Background: a fibre-optic plug grips its cable by the aramid yarn, clamped on a brass post. This part does the clamping. Distances run back from the rear body's end face.

- Post: 2.5 mm in diameter, standing out 3.6 mm, with grooves 0.5 wide at 0.4, 1.4 and 2.4 mm. The yarn is spread over it.
- Cable jacket: 1.6 mm in diameter, starting at 4.2 mm. It has to be led in and supported.
- A heat-shrink tube with a 0.4 mm wall goes over the rear end and the jacket.
- A boot covers everything. Its bore is 3.65 mm at 5 mm back, and narrows evenly to 2.9 mm at 8.5 mm.
- The part is threaded on the cable first and slid up over the yarn.
- It must hold 50 N for good, and never press on the fibre.
- 800,000 are needed a year.

Clamping yarn for good means deforming metal round it, so the sleeve is ductile C260 brass, cold formed and then annealed so that it crimps without cracking. Forming suits 800,000 a year and wastes little metal; the outline steps down one way, without undercuts.

Before crimping the barrel is 3.4 outside with a 0.3 wall, which leaves 0.15 mm a side over the post for the yarn. The crimp makes a hexagon 3.1 across flats and 3.3 long, which covers all three grooves. Its flats just close on the post, and the yarn is caught in the grooves and the six corners. Corners rounded to 0.6 keep it within 3.4, inside the boot's bore.

Behind the post the sleeve tapers to a tail, 2.4 outside and 1.8 inside. The jacket runs 2.5 mm into it, and the heat-shrink over the tail still fits under the boot. The total length is 6.6 mm.

CAD program (CadQuery, mm):

```python
"""Crimp sleeve, built about the fibre's axis. x runs back from the front face of the plug's housing; the rear body's end face is at SEAT_END."""

import math

import cadquery as cq

SEAT_END = 23
POST_D = 2.5
SLEEVE_X, SLEEVE_L, SLEEVE_D, SLEEVE_WALL = SEAT_END + 0.1, 6.6, 3.4, 0.3
BARREL_L, STEP_L, SLEEVE_TAIL_D = 3.8, 0.8, 2.4
CRIMP_L, CRIMP_R = 3.3, 0.6
CRIMP_HEX = POST_D + 2 * SLEEVE_WALL  # the flats just close on the post; the yarn lies in its grooves and in the six corners


def tail_outline(less=0):
    """Corners along the step and the tail, with the diameters made smaller by less."""
    step = SLEEVE_X + BARREL_L
    corners = (step, SLEEVE_D), (step + STEP_L, SLEEVE_TAIL_D), (SLEEVE_X + SLEEVE_L, SLEEVE_TAIL_D)
    return [(x, (d - less) / 2) for x, d in corners]


def make_barrel(less=0):
    """Solid crimped barrel, made smaller by less all round."""
    corner_r = (CRIMP_HEX / 2 - less) / math.cos(math.pi / 6)
    corners = [
        (corner_r * math.cos(math.radians(a)), corner_r * math.sin(math.radians(a)))
        for a in range(0, 360, 60)
    ]
    hexagon = cq.Sketch().polygon(corners + corners[:1]).vertices().fillet(CRIMP_R - less).reset()
    barrel_end = cq.Sketch().circle(SLEEVE_D / 2 - less)
    return (
        cq.Workplane("YZ", origin=(SLEEVE_X, 0, 0))
        .placeSketch(
            hexagon,
            hexagon.moved(cq.Location(cq.Vector(0, 0, CRIMP_L))),
            barrel_end.moved(cq.Location(cq.Vector(0, 0, BARREL_L))),
        )
        .loft(ruled=True)
    )


tail = (
    cq.Workplane("XY")
    .polyline(tail_outline(2 * SLEEVE_WALL) + tail_outline()[::-1])
    .close()
    .revolve(360, (0, 0, 0), (1, 0, 0))
)

# the hexagon runs out into the round barrel
sleeve = tail.union(make_barrel()).cut(make_barrel(SLEEVE_WALL))

result = sleeve
```
